- Supports a latch leaf that holds a fuse carrier shut by pressing down on its cap with about 66 N.
- Datum: front face of the live end's bracket, midway between two M6 bolts 15 mm apart.
- Latch leaf: 2 mm thick, 28 mm wide at the foot. Its upright foot lies 8.7 to 10.7 mm in front of the datum. It bends forward with its top face at 36 mm, runs level to 62 mm out, then climbs at 17 degrees to a crown 101 mm out. The cap is 141 mm out.
- This part goes behind the foot, on a copper bar whose front is 6.7 mm out, under the same bolts.
- The latch leaf lifts a little each time the carrier closes.
- Outdoors, -30 to +40 C. One per unit, 3,000 a year.

Alone, the latch leaf would take 66 N × 132 mm at its root. On a 28 × 2 mm section that is 467 MPa, with more at every closing. A second leaf that bears near the crown takes part of that moment.

It fills the 2 mm between bar and latch leaf and matches the latch leaf's 28 mm width. Its level run has its underside at 37 mm, 1 mm above the other leaf, so the two don't rub there. From 62 mm out it climbs to a tip about 97 mm out, just short of the crown, and only this tip touches.

The bend has a 10 mm inside radius, five times the thickness, which suits hard 301 strip. The blank is laser-cut with two 6.6 mm holes and bent on a press brake. The program draws it as fitted. Its root is overbent by 5 degrees from that shape, so that it presses once fitted.

The part in OpenSCAD (millimetres):

```openscad
// Backing leaf.

$fn = 96;

M6_HOLE = 6.6;
BAND_Z = 324;
JAW_T = 1.5;
SPRING_T = 1.2;
CONTACT_BOLT_Y = 7.5;
THROAT_FROM = 62;
JAW_FOOT = -11;
BAR_T = 4;
BAR_X = SPRING_T + JAW_T;
LEAF_T = 2;
LEAF_W = 28;
LEAF_R = 8;
LEAF_Z = 34;
BACKING_RISE = 3;
CROWN_X = -40;
SEAT_D = 26;
STACK = BAR_X + BAR_T + 2 * LEAF_T;
JOURNAL = [43, -33];
KNEE = [43, 78];
LEAN = 2.5;
LUG = [-27, 36];
LIP = 3;
TUBE_L = 647;
UPPER_H = 50;
SOCKET = 43;
SPIGOT_L = 18;
RECESS_H = 1;
CAP_H = 26.5;
CAP_DEPTH = 17;
NOSE_D = 20.5;
NOSE = 30;
DISC_T = 0.3;
BUTTON_H = 3;
UPPER_Z = LIP + TUBE_L - SOCKET;
BUTTON_Z = UPPER_Z + UPPER_H + SPIGOT_L - RECESS_H;
CAP_Z = BUTTON_Z + BUTTON_H + DISC_T - CAP_DEPTH;
SEAT_DEPTH = (SEAT_D - NOSE_D) / 2 * tan(NOSE);
SEAT_Z = CAP_Z + CAP_H - SEAT_DEPTH;

// [x, z] positions, from the top mount
LOW = [0, -2 * BAND_Z];
PIVOT = LOW + JOURNAL;
KNUCKLE = PIVOT + KNEE;

eps = 0.01;
BEND_STEPS = 24;

function polar(start, length, angle) = start + length * [cos(angle), sin(angle)];

function heading(a, b) = atan2(b[1] - a[1], b[0] - a[0]);

// The point x, z turned by the lean of the tube.
function leaned(p) = [
    p[0] * cos(LEAN) + p[1] * sin(LEAN),
    p[1] * cos(LEAN) - p[0] * sin(LEAN)
];

// Arc that rounds the corner b, shifted to the left of the line by shift.
function bend(a, b, c, radius, shift) =
    let (
        from = heading(a, b),
        turn = heading(b, c) - from,
        side = sign(turn),
        start = polar(b, -radius * tan(abs(turn) / 2), from),
        centre = polar(start, side * radius, from + 90)
    )
    [for (i = [0 : BEND_STEPS])
        polar(centre, shift - side * radius, from + 90 + turn * i / BEND_STEPS)];

// The line with rounded corners, shifted to its left by shift.
function bent_line(points, radius, shift) =
    let (n = len(points))
    [
        polar(points[0], shift, heading(points[0], points[1]) + 90),
        for (i = [1 : n - 2])
            each bend(points[i - 1], points[i], points[i + 1], radius, shift),
        polar(points[n - 1], shift, heading(points[n - 2], points[n - 1]) + 90)
    ];

// Section of a bent strip; the metal lies left of the line.
module bent(points, thickness, radius) {
    inner = bent_line(points, radius, 0);
    outer = bent_line(points, radius, thickness);
    polygon(concat(inner, [for (i = [len(outer) - 1 : -1 : 0]) outer[i]]));
}

// A spring leaf that rises from its bolted foot at x.
module leaf(x, points, width) {
    difference() {
        rotate([90, 0, 0])
            linear_extrude(height = width, center = true)
                bent(concat([[x, JAW_FOOT], [x, points[0][1]]], points),
                     LEAF_T, LEAF_R + LEAF_T);
        for (y = [-CONTACT_BOLT_Y, CONTACT_BOLT_Y])
            translate([x - LEAF_T - eps, y, 0])
                rotate([0, 90, 0])
                    cylinder(h = LEAF_T + 2 * eps, d = M6_HOLE);
    }
}

crown = KNUCKLE + leaned([CROWN_X, SEAT_Z] - LUG);
slope = atan2(crown[1] - LEAF_Z, crown[0] - THROAT_FROM);
tip = polar(polar(crown, -4, slope), LEAF_T, slope + 90);

leaf(STACK - LEAF_T, [[THROAT_FROM, LEAF_Z + BACKING_RISE], tip], LEAF_W);
```
